A sounder pole is hinged at a boat's stern. This part is what a person behind the boat lowers it by, what a pin locks it by when raised, and what ends its swing.

Datum: the pivot, with the pole raised; x aft, y up.
- Pole: a 25 mm steel tube running forward from the pivot. A round hub of 44 mm surrounds the pivot.
- Locking pin: 8 mm, across the boat at x = -19, y = -41.
- The pole swings down and aft, and must stop after about 168° against a frame tube whose aft face is at x = -34, from y = 16.5 to 36.5.
- Springs and friction resist with up to 9.8 N m, reached as the pole comes plumb, where it works. The hand should need less than 100 N, directly or by a line.
- Outdoors, brackish water.
- 10 a year.

Everything lies in one plane, so one 3 mm plate of 304, laser cut, does all three jobs. It is welded along 30 mm of the pole's underside, ahead of the hub.

The hand's eye is 115 mm from the pivot, which makes 9.8/0.115 = 85 N for a hand that pushes square to the lever. With the pole plumb, the eye stands aft of the pivot, 48° above level, and square means up and forward. A line can't pull that way from behind the boat: even straight up it has an arm of only 115 × cos 48° = 77 mm and needs 9.8/0.077 = 127 N, which misses the limit by 27 N. As drawn, a line may start the swing, but only a hand on the eye itself brings the pole to plumb. For the line, the bar must turn further down from 60 mm off the pivot, past where it meets the frame tube, so that the eye, still 115 mm out, lies 75° below level with the pole raised instead of 42°. With the pole plumb it then stands 15° above level: a line straight up has an arm of 115 × cos 15° = 111 mm and needs 9.8/0.111 = 88 N, and it may lean 16° aft before it needs 100 N. Its 22 mm hole takes a finger or a line. From the weld the plate drops to a lobe with an 8.4 mm hole for the pin, then passes under the hub with 2 mm to spare as a bar 14 mm deep. Under the pivot this bar sees about 8 N m, or 82 MPa.

Further out the bar droops at 42°. That angle comes from the stop: after 168° of swing its edge meets the upper edge of the frame tube. The inner corners of the bar have 4 mm radii, so that no crack starts there. Only the two where it meets the eye's ring are left sharp: 14.4 mm from the eye's middle, 85 N makes 1.2 N m, or 13 MPa.

The model, in FreeCAD:

```python
"""Pole lever."""

from math import cos, radians, sin
import FreeCAD as App
import Part
from FreeCAD import Vector

POLE_D = 25
PIVOT_HOLE = 8.4
HEAD_D = 44
LEVER_T, LEVER_W, LEVER_DROOP, LEVER_R, LEVER_EYE = 3, 14, 42, 115, 22
SHOE, LOCK_D, LOCK_DROP, LOCK_LUG_R = (30, 12, 2.5), 8, 41, 11
LOCK_AT = (-POLE_D / 2 - SHOE[2] - LOCK_D / 2, -LOCK_DROP)  # from the pivot, aft and up
Z = Vector(0, 0, 1)

way, clear, half = Vector(cos(radians(LEVER_DROOP)), -sin(radians(LEVER_DROOP)), 0), HEAD_D / 2 + 2, LEVER_W / 2
across, root, low = Z.cross(way), -clear - 2, -LOCK_DROP - LOCK_LUG_R
knee = lambda y, side: Vector((-y * cos(radians(LEVER_DROOP)) + side * half) / sin(radians(LEVER_DROOP)), y, 0)
bottom = Vector(0, 0, -LEVER_T / 2)

points = [
    Vector(root, -POLE_D / 2, 0),
    Vector(root - 30, -POLE_D / 2, 0),
    Vector(root - 30, -POLE_D / 2 - 4, 0),
    Vector(LOCK_AT[0] - LOCK_LUG_R / 2, low, 0),
    Vector(LOCK_AT[0] + LOCK_LUG_R / 2, low, 0),
    Vector(0, -clear - LEVER_W, 0),
    knee(-clear - LEVER_W, -1),
    way * LEVER_R - across * half,
    way * LEVER_R + across * half,
    knee(-clear, 1),
    Vector(root, -clear, 0),
]
plate = Part.Face(Part.makePolygon(points + points[:1]))
plate.translate(bottom)
lever = plate.extrude(Z * LEVER_T)

eye = way * LEVER_R + bottom
lever = lever.fuse(Part.makeCylinder(LEVER_EYE / 2 + 5, LEVER_T, eye)).removeSplitter()

# upright edges at the corners of the plate, short of the eye
corners = [e for e in lever.Edges
           if abs(e.CenterOfMass.z) < 0.01 and e.CenterOfMass.y < 1 - clear and abs(e.CenterOfMass.x) < 60]
lever = lever.makeFillet(4, corners)

lever = lever.cut(Part.makeCylinder(LEVER_EYE / 2, LEVER_T, eye))
lever = lever.cut(Part.makeCylinder(PIVOT_HOLE / 2, LEVER_T, Vector(LOCK_AT[0], LOCK_AT[1], -LEVER_T / 2)))

result = lever
Part.show(result)
```
